A robot's rear torso cover is a thin formed ABS shell, and something must tie it to the metal frame and hold two loudspeakers. 120 a year, indoors, no load beyond people leaning on it.

Datum: the figure's vertical axis at deck level; x across, y to the rear, z up. The frame offers M4 threads in faces at y = 90: two at (±28, z 353), and one at (0, z 255) on a different bent piece, so that one may be half a millimetre off. The shell's outer skin is at y = 125 to 133 there; you'll get its surface. Its wall is 2.8 mm, but may be 1 thicker or 1.5 thinner. It can have 12 mm holes at the three fixings.

The speakers are 50 mm across, centred at (±38, z 300), facing the rear with their gaskets at y = 100. Each has screw ears 29 mm above and below. Their sound leaves through slots in the shell.

One side must follow a curved shell and the other must meet flat faces at set depths. Powder-printed PA12 gives both in one tough piece, without a mould.

The plate is 2.5 mm thick and runs parallel to the skin, 1.5 mm clear of the nominal wall. Gap-filling adhesive takes up that space, from 0.5 to 3 mm with the real wall. Three pegs, 11.7 mm across, enter the shell's 12 mm holes and end flush outside. With shell and pegs in one nest during curing, wall thickness places nothing.

Each peg continues inward as a 14 mm post to y = 90. A 9 mm well from outside leaves a 3 mm floor under the M4 screw's head, so the back is fixed from behind. The upper holes are 4.5 mm; the lower one is 5.5, because its thread can be off.

The speakers sit on 53 mm rims with 45 mm openings. Pilots 9 mm deep take thread-forming screws.

The model, in FreeCAD:

```python
"""Back carrier. Ties the back shell to the frame, and holds the speakers"""

import math
import FreeCAD as App
import Part
from FreeCAD import Vector

SIDES = (1, -1)
FRONT, BACK = -1, 1
BED = 1.5  # two-part polyurethane adhesive against the free side of a formed shell; it fills 0.5 to 3, so the wall may come out 1 thicker or 1.5 thinner
SEAM = 0.4  # gap between two covers
PLAY = 0.3  # of a pilot or shaft in a laser-cut or printed hole
FLOAT_HOLE = 5.5  # where an M4 screw must find its place across bends
CLEAR = {3: 3.4, 4: 4.5, 6: 6.6}  # ISO 273 medium
TAPPING_PILOT, TAPPING_DEPTH, TAPPING_BOSS = 2.3, 9, 8  # for 2.9 thread-forming screws
TORSO_RINGS = [
    (8, 12, 8, 12, 8, 12, 0),
    (22, 12, 20, 12, 20, 12, 0),
    (49, 27, 44, 25, 44, 26, 0),
    (85, 68, 76, 62, 73, 66, 0),
    (113, 114, 102, 105, 94, 112, 0),
    (136, 168, 123, 150, 112, 166, 0.1),
    (152, 236, 137, 194, 124, 228, 0.4),
    (161, 315, 145, 234, 130, 286, 0.7),
    (166, 395, 149, 267, 133, 328, 1),
    (168, 431, 151, 284, 133, 351, 1),
    (169, 441, 149, 295, 131, 362, 1),
    (172, 454, 132, 360, 122, 392, 0.6),
    (171, 466, 119, 416, 115, 417, 0.1),
    (167, 476, 110, 428, 106, 428, 0),
    (152, 470, 96, 427, 93, 427, 0),
    (110, 452, 76, 426, 74, 426, 0),
    (78, 441, 56, 426, 56, 426, 0),
    (50, 432, 38, 426, 38, 426, 0),
    (30, 428, 24, 426, 24, 426, 0),
    (14, 426, 14, 426, 14, 426, 0),
]
CREASE_BLEND = 0.14
TORSO_TAPER, TORSO_MID_Z = 0.0003, 220  # each half narrows by this share a millimetre, as draft
TORSO_WALL = 2.8  # the mean, from 5 mm sheet
CARRIER_WALL = 2.5
BACK_SPIGOT_D = 12
BACK_CARRIER = [(0, 364), (44, 364), (70, 322), (70, 276), (46, 260), (12, 244), (0, 244)]
FRAME_BACK_Y = 90
UPPER_FIX_Z, LOWER_FIX_Z = 353, 255
UPPER_BACK_X = 28
BACK_FIXINGS = [(UPPER_BACK_X, UPPER_FIX_Z), (-UPPER_BACK_X, UPPER_FIX_Z), (0, LOWER_FIX_Z)]
FIXING_POST_D, FIXING_WELL_D, FIXING_FLOOR = 14, 9, 3
SPEAKERS = [(side * 38, 300) for side in SIDES]
SPEAKER_Y = 100
SPEAKER_D = 50
SPEAKER_EAR = 29


def pillars(points, d, start, end):
    """Round pillars, or the tools for holes, at points (x, z), from start to end along y."""
    return Part.makeCompound([
        Part.makeCylinder(d / 2, abs(end - start), Vector(x, min(start, end), z), Vector(0, 1, 0))
        for x, z in points
    ])


def mirrored(right):
    """A closed row of points from its right half, which runs from top to bottom."""
    return [*right, *((-x, *rest) for x, *rest in right[::-1] if x)]


def smoothed(rows, times=2):
    """Rows with their corners cut."""
    for _ in range(times):
        halves = [[(u + v) / 2 for u, v in zip(p, q)] for p, q in zip(rows, rows[1:])]
        eased = [[(u + 2 * v + w) / 4 for u, v, w in zip(p, row, q)] for p, row, q in zip(halves, rows[1:], halves[1:])]
        rows = [rows[0], *(row for pair in zip(halves, [*eased, rows[-1]]) for row in pair)]
    return rows


def ring_point(ring, side, turn):
    """A point of the torso's skin, turn radians round a ring from its right end."""
    width, side_z, vee = ring[0], ring[1], ring[6]
    depth, middle_z = ring[2:4] if side == FRONT else ring[4:6]
    across, y = math.cos(turn), depth * math.sin(turn)
    v_shape = (math.hypot(across, CREASE_BLEND) - CREASE_BLEND) / (math.hypot(1, CREASE_BLEND) - CREASE_BLEND)
    z = middle_z + (side_z - middle_z) * (vee * v_shape + (1 - vee) * across ** 2)
    taper = 1 - TORSO_TAPER * y
    return Vector(width * across * taper, side * y, TORSO_MID_Z + (z - TORSO_MID_Z) * taper)


SKIN_RINGS = smoothed(TORSO_RINGS)


def skin_at(i, side, turn):
    """A point of the skin on its i-th ring, and the outward normal there."""
    below, ring, above = (SKIN_RINGS[min(max(k, 0), len(SKIN_RINGS) - 1)] for k in (i - 1, i, i + 1))
    around = ring_point(ring, side, turn + 0.01) - ring_point(ring, side, turn - 0.01)
    normal = around.cross(ring_point(above, side, turn) - ring_point(below, side, turn)).normalize() * side
    if i in (0, len(SKIN_RINGS) - 1):
        normal = Vector(0, 0, 1 if i else -1)
    if abs(math.sin(turn)) < 1e-6:
        normal.y = 0
    return ring_point(ring, side, turn) + Vector(0, side * SEAM / 2, 0), normal


def torso_body(side, grow=0.0):
    """The front or back half of the torso as a solid, its skin moved outward by grow."""
    steps = 40
    grid = [[at + normal * grow for k in range(steps + 1) for at, normal in [skin_at(i, side, k * math.pi / steps)]] for i in range(len(SKIN_RINGS))]
    surface = Part.BSplineSurface()
    surface.approximate(Points=grid, DegMin=3, DegMax=3, Continuity=2, Tolerance=0.03, ParamType="ChordLength")
    skin = surface.toShape()
    tip, neck, *flanks = sorted(skin.Edges, key=lambda e: e.Length)
    chords = [Part.LineSegment(end.Vertexes[0].Point, end.Vertexes[-1].Point).toShape() for end in (tip, neck)]
    caps = [Part.Face(Part.Wire([end, chord])) for end, chord in zip((tip, neck), chords)]
    flat = Part.Face(Part.Wire([flanks[0], chords[0], flanks[1], chords[1]]))
    sewn = Part.makeCompound([skin, *caps, flat])
    sewn.sewShape()
    solid = Part.Solid(sewn.Shells[0])
    if solid.Volume < 0:
        solid.reverse()
    return solid


THROUGH = 200


def behind_shell(side, right_edge, depth):
    """The torso's inside within a carrier's outline, up to a depth under the skin."""
    points = [Vector(x, side * 60, z) for x, z in mirrored(right_edge)]
    outline = Part.Face(Part.makePolygon(points + points[:1]))
    core = outline.extrude(Vector(0, side * THROUGH, 0)).removeSplitter()
    corners = [e for e in core.Edges if e.BoundBox.YLength > THROUGH - 1]
    core = core.makeFillet(5, corners)
    return core.common(torso_body(side, -depth))


def carrier(side, right_edge, bosses, pegs, hole_d):
    """A plate that follows the inside of a shell, with bosses (points, diameter, the y of their ends), and pegs that enter the shell's holes.
    While its bed cures, the shell's outside and the pegs' ends lie in one nest, so the wall's thickness places nothing"""
    room = torso_body(side, -TORSO_WALL - BED - CARRIER_WALL)
    for points, d, end in bosses:
        room = room.cut(pillars(points, d, end, end + side * THROUGH))
    peg_ends = pillars(pegs, hole_d - PLAY, 0, side * THROUGH).common(torso_body(side))
    plate = behind_shell(side, right_edge, TORSO_WALL + BED)
    plate = plate.fuse(peg_ends.Solids).removeSplitter()
    return plate.cut(room)


SPEAKER_SCREWS = [(x, z + side * SPEAKER_EAR) for x, z in SPEAKERS for side in SIDES]

bosses = [(BACK_FIXINGS, FIXING_POST_D, FRAME_BACK_Y), (SPEAKERS, SPEAKER_D + 3, SPEAKER_Y), (SPEAKER_SCREWS, TAPPING_BOSS, SPEAKER_Y)]
part = carrier(BACK, BACK_CARRIER, bosses, BACK_FIXINGS, BACK_SPIGOT_D)
part = part.cut(pillars(SPEAKERS, SPEAKER_D - 5, 0, THROUGH))
part = part.cut(pillars(BACK_FIXINGS[:2], CLEAR[4], 0, THROUGH))
part = part.cut(pillars(BACK_FIXINGS[2:], FLOAT_HOLE, 0, THROUGH))
part = part.cut(pillars(BACK_FIXINGS, FIXING_WELL_D, FRAME_BACK_Y + FIXING_FLOOR, THROUGH))
part = part.cut(pillars(SPEAKER_SCREWS, TAPPING_PILOT, 0, SPEAKER_Y + TAPPING_DEPTH))

result = part.removeSplitter()
Part.show(result)
```
